This part holds one driven wheel's gearbox on a road-marking robot. Datum: the wheel axle at the part's inner face, x aft, z up.

- The gearbox bolts to the inner face: four M6 threads on a 75 mm circle at 45°, round a 60 h8 spigot 2.5 mm proud.
- It arrives with its shaft fitted. A 25 mm collar on the shaft sticks out through your part. The only way in is from the rear.
- Below, your part closes the end of a steel box beam, x -55 to 55, z -70 to -51.
- A 4 mm steel brace meets its inner face at x -55 to -51, up to z 5.

The tyre's middle runs 74 mm outside the inner face and carries 160 N. Wheel torque peaks at 25 N m. It works in road spray. We need 400 a year.

The gearbox must slide in from the rear with its collar already through the plate, so a plain round hole won't do. A 27 mm slot runs from the 60.4 mm spigot hole to the rear edge and leaves 1 mm each side of the collar. The gearbox travels in just clear of the plate, then moves outward until its spigot drops into the hole.

The plate is laser-cut from 4 mm S235, which welds to the beam and the brace. It is 110 mm wide like the beam and reaches from z -70 to 54, with 45 mm radii at the top corners. The wheel load gives 160 N x 72 mm = 11.5 N m. Half of that at most crosses the 25 mm of plate ahead of the spigot hole: 87 MPa before the brace helps. Four 6.6 mm holes take the M6 screws; 25 N m puts only 167 N sideways on each. The inner face under the gearbox and the outer face under the four screw heads stay free of powder: the screws clamp only 4 mm of steel, so powder that creeps at either face would slacken them.

The model, in CadQuery:

```python
"""Drive plate. The reducer's spigot sits in its hole; the slot lets the gearmotor slide in from the rear with its shaft fitted. x points aft and y up (the brief's z); the thickness runs along z."""

import cadquery as cq

SHEET = 2
PLATE = 4
CLEAR = {3: 3.4, 4: 4.5, 5: 5.5, 6: 6.6, 8: 9}
FLOOR_Z = 99
PLATE_HALF = 55
PLATE_TOP = 204
CROSS_H = 17
AXLE_Z = 150
REDUCER_PCD = 75
SPIGOT_D = 60
COLLAR_D = 25

bottom = FLOOR_Z - SHEET - CROSS_H - AXLE_Z
top = PLATE_TOP - AXLE_Z

plate = (
    cq.Workplane("XY")
    .moveTo(0, (bottom + top) / 2)
    .rect(2 * PLATE_HALF, top - bottom)
    .extrude(PLATE)
    .edges("|Z and >Y")
    .fillet(45)
    .edges("|Z and <Y")
    .fillet(3)
)

spigot_hole = cq.Workplane("XY").circle((SPIGOT_D + 0.4) / 2).extrude(PLATE)
slot = (
    cq.Workplane("XY")
    .moveTo(PLATE_HALF / 2, 0)
    .rect(PLATE_HALF, COLLAR_D + 2)
    .extrude(PLATE)
)
screw_holes = (
    cq.Workplane("XY")
    .polarArray(REDUCER_PCD / 2, 45, 360, 4)
    .circle(CLEAR[6] / 2)
    .extrude(PLATE)
)

result = plate.cut(spigot_hole).cut(slot).cut(screw_holes)
```
